Design the piece that joins two frame beams and one rotor arm of a spraying drone; 800 are needed a year, and one part should serve all four corners. Take as datum the point where the beams' middle lines cross, with x outward along the arm. The beams run inward at 135° to either side of x, end 27 mm from the datum, and are 20 × 52 mm outside and 16 × 44 mm inside. Each has 5.5 mm holes in its outer face, 36 and 59 mm from the datum and 14 mm above and below its middle, and one each in its top and bottom, 47.5 mm from the datum. The arm is a 40 mm carbon tube on the x axis that starts at x = 2, with a 4.2 mm hole in each side at x = 32; its rotor lifts with up to 245 N at x = 596. A gusset above and a leg socket below, each against the 52 mm height, have 5.5 mm holes at (7, ±21) and (-33.6, ±33.6). Two 5.5 mm leads and one of 3.5 mm must pass from either beam into the tube, out of the weather and the spray.

The arm brings 245 N × 0.572 m = 140 N m to the middle of its socket, and the beams must take it without play. I mill the corner from a block of 6061-T6 and anodise it.

Two tongues, 15.8 × 43.8 mm and 40 mm long, fill the beams with 0.1 mm of play a side. M5 threads in their sides pull the beams' outer walls tight; those in their edges cannot do the same for the top and bottom. A screw's 4.5 kN bends a 16 mm width of the 4 mm wall, over its 16 mm span, by 4,500 × 16³ / (48 × 69,000 × 85) = 0.07 mm at most, which is short of the 0.1 mm of play. With screws alone the joint would rely on friction against the arm's bending and could work loose, so the tongues are set in epoxy that fills the play. The screws in their sides are tightened before it cures, those in their edges after; until then waxed screws keep the edge threads clear. At full thrust, 0.629 m from the tongues' middle, each tongue bends with 245 × 0.629 / √2 = 109 N m. On its 12.8 mm flats that presses the epoxy with 6 × 109,000 / (12.8 × 40²) = 32 MPa at the ends, where a structural epoxy stands about 60 MPa. The price is a frame that can't be unscrewed for repair. The arm's sleeve is 48 mm outside with a 40.1 mm bore, 44 mm deep, for a bonded joint. Taken as a linear pressure, 6M/(dL²) = 6 × 140,000 / (40 × 44²) = 11 MPa at its ends. Two M4 threads in the sleeve take screws that back up the bond.

A 13 mm way runs through each tongue into a 27 mm chamber behind the tube, so the leads can come from either beam. The four M5 threads in the tongues' edges are 11 mm deep, so that their drill points end 0.7 mm short of these ways. Threads 13 mm deep would break 1.3 mm into them and leave sharp edges beside the leads. The screws there may reach 11 mm into the tongue. The piece is symmetrical, so one part fits all four corners.

The model, in FreeCAD:

```python
"""Corner."""

import math
import FreeCAD as App
import Part
from FreeCAD import Vector

TUBE_SEAT = 40.1
SLEEVE_D = 48
PITCH = {3: 0.5, 4: 0.7, 5: 0.8, 6: 1, 8: 1.25}
BEAM_W, BEAM_H, BEAM_WEB, BEAM_FLANGE = 20, 52, 2, 4  # walls
BEAM_END, TONGUE_END, TONGUE_PLAY = 27, 67, 0.1  # from the corner's middle; the tongues are milled to suit each batch of extrusion, and epoxy fills their play
FACE_SCREWS, FACE_SCREW_Z, FLANGE_SCREW = (36, 59), 14, 47.5
CORNER_NOSE, CORNER_R, ROOT_END, ROOT_FLOOR, ROOT_SCREW = 14, 8.5, 46, 2, 32
NOSE_SCREW = (7, 21)
WAY_D, WAY_ROOM_D, WAY_ROOM_END = 13, 27, -8  # cable ways
ROOT2 = math.sqrt(2)
SIDES = (1, -1)
QUADRANTS = [(1, 1), (-1, 1), (-1, -1), (1, -1)]


def bore(at, along, d, depth):
    """A drilled hole with a 118 degree point beyond its depth."""
    r = d / 2
    tip = at + Vector(along).normalize() * depth
    point = Part.makeCone(r, 0, r / math.tan(math.radians(59)), tip, along)
    return Part.makeCylinder(r, depth, at, along).fuse(point)


def tapped(at, along, m, deep):
    """A coarse thread so deep, drilled three pitches further."""
    hole = bore(at, along, round(m - PITCH[m], 1), deep + 3 * PITCH[m])
    return hole.fuse(Part.makeCylinder(m / 2, deep, at, along)).removeSplitter()


def rod(d, start, end):
    """A cylinder from point to point."""
    way = end - start
    return Part.makeCylinder(d / 2, way.Length, start, way)


def along_beam(side, s, out=0, z=0):
    """A point of the corner, s along the beam on that side and out from its middle."""
    return Vector((out - s) / ROOT2, side * (out + s) / ROOT2, z)


TONGUE = (BEAM_W - 2 * BEAM_WEB - 2 * TONGUE_PLAY, BEAM_H - 2 * BEAM_FLANGE - 2 * TONGUE_PLAY)


def corner_plan():
    half = along_beam(1, BEAM_END, BEAM_W / 2).y

    def side(k):
        return [
            along_beam(k, BEAM_W / 2 + CORNER_R, -BEAM_W / 2),
            along_beam(k, BEAM_END, -BEAM_W / 2),
            along_beam(k, BEAM_END, BEAM_W / 2),
            Vector(CORNER_NOSE, k * half, 0),
        ]

    points = [*side(-1), *side(1)[::-1]]
    middle = Vector(-BEAM_W / ROOT2 - CORNER_R * (ROOT2 - 1), 0, 0)
    arc = Part.Arc(points[-1], middle, points[0]).toShape()
    return Part.Face(Part.Wire([*Part.makePolygon(points).Edges, arc]))


CORNER_HOLES = [
    *[bore(along_beam(k, TONGUE_END), along_beam(k, -1), WAY_D, TONGUE_END - 6) for k in SIDES],
    *[tapped(along_beam(k, s, TONGUE[0] / 2, e * FACE_SCREW_Z), along_beam(k, 0, -1), 5, TONGUE[0] + 2) for s in FACE_SCREWS for k, e in QUADRANTS],
    *[tapped(along_beam(k, FLANGE_SCREW, 0, e * TONGUE[1] / 2), Vector(0, 0, -e), 5, 11) for k, e in QUADRANTS],  # they end short of the cable ways
    *[tapped(Vector(NOSE_SCREW[0], k * NOSE_SCREW[1], e * BEAM_H / 2), Vector(0, 0, -e), 5, 12.5) for k, e in QUADRANTS],
    *[tapped(Vector(ROOT_SCREW, k * SLEEVE_D / 2, 0), Vector(0, -k, 0), 4, 7) for k in SIDES],
]

corner = corner_plan().translated(Vector(0, 0, -BEAM_H / 2)).extrude(Vector(0, 0, BEAM_H))

tongue = Part.makeBox(TONGUE_END - BEAM_END, *TONGUE, Vector(BEAM_END, -TONGUE[0] / 2, -TONGUE[1] / 2))
tongue = tongue.makeFillet(1.5, [e for e in tongue.Edges if e.BoundBox.XLength > 1])
tongues = [tongue.rotated(Vector(0, 0, 0), Vector(0, 0, 1), side * 135) for side in SIDES]

sleeve = rod(SLEEVE_D, Vector(CORNER_NOSE, 0, 0), Vector(ROOT_END, 0, 0))
corner = corner.fuse([*tongues, sleeve]).removeSplitter()
corner = corner.cut(rod(TUBE_SEAT, Vector(ROOT_FLOOR, 0, 0), Vector(ROOT_END, 0, 0)))
corner = corner.cut(rod(WAY_ROOM_D, Vector(WAY_ROOM_END, 0, 0), Vector(ROOT_FLOOR, 0, 0)))
corner = corner.makeChamfer(0.6, [e for e in corner.Edges if e.CenterOfMass.x > ROOT_END - 0.01])

for hole in CORNER_HOLES:
    corner = corner.cut(hole)

result = corner.removeSplitter()
Part.show(result)
```
